On a pump shaft that turns at 24,000 rpm, a motor magnet sits some way above a ball bearing. One nut below the bearing clamps both against a shoulder, and this part passes the clamping force between them. Heights are from the upper face of the bearing's inner ring.
- Bearing: inner ring Ø17 to Ø22.8. Nothing may touch the cage or outer ring.
- Magnet hub: bore Ø20, lower face at 34 mm.
- Shaft: Ø17 up to 6 mm, Ø19.99 above that.
- Oil leaves the shaft through one 1 mm radial hole at 3 mm. It must get out to the bearing, at whatever angle the part sits round the shaft.
- A fixed coil spring, Ø29 inside, stands round it. Above the spring come two more fixed parts: the bearing carrier's neck, Ø26 inside, from 20 to 26 mm, and the Hall sensor board, Ø24 inside, from 29 to 30.6 mm.
- Any error in squareness bends the shaft.

Squareness matters most, so this is a plain steel tube, turned from 42CrMo4 with its bore and both ends ground. It is 34 mm long, with a bore of Ø20 that runs 0.005 mm clear of the shaft on each side.

The outside is Ø22.6. That keeps the lower end on the bearing's inner ring, 0.1 mm inside its edge, and leaves 3.2 mm to the spring, 1.7 mm to the carrier's neck and 0.7 mm to the sensor board, the tightest gap. The wall is 1.3 mm, a section of 82 mm² at the oil holes, in pure compression.

The lowest 6 mm surrounds the thinner part of the shaft, which leaves a ring-shaped room 1.5 mm wide. The shaft's oil hole feeds that room. Two 2 mm holes through the wall at the same height throw the oil out on opposite sides. Since the room joins them, the sleeve needs no key, and the opposite holes keep it in balance. It must go on with the holes at the bearing's end.

CAD program (OpenSCAD, mm):

```openscad
// Shaft sleeve. Clamps the magnet's hub against its shoulder, and passes the oil from the shaft's radial hole.

$fn = 96;

MAGNET_IN = 10;
MAGNET_L = 67;
WAIST_R = 11.3;
MAGNET_AT = -62;
LOWER_AT = -163;
SLEEVE_L = MAGNET_AT - MAGNET_L - LOWER_AT;
SPRAY_D = 2;
SPRAY_H = 3;

eps = 0.01;


module ring(inside, outside, low, high) {
    translate([0, 0, low])
        difference() {
            cylinder(r = outside, h = high - low);
            translate([0, 0, -eps])
                cylinder(r = inside, h = high - low + 2 * eps);
        }
}


difference() {
    ring(MAGNET_IN, WAIST_R, 0, SLEEVE_L);
    translate([0, 0, SPRAY_H])
        rotate([0, 90, 0])
            cylinder(d = SPRAY_D, h = 2 * (WAIST_R + eps), center = true);
}
```
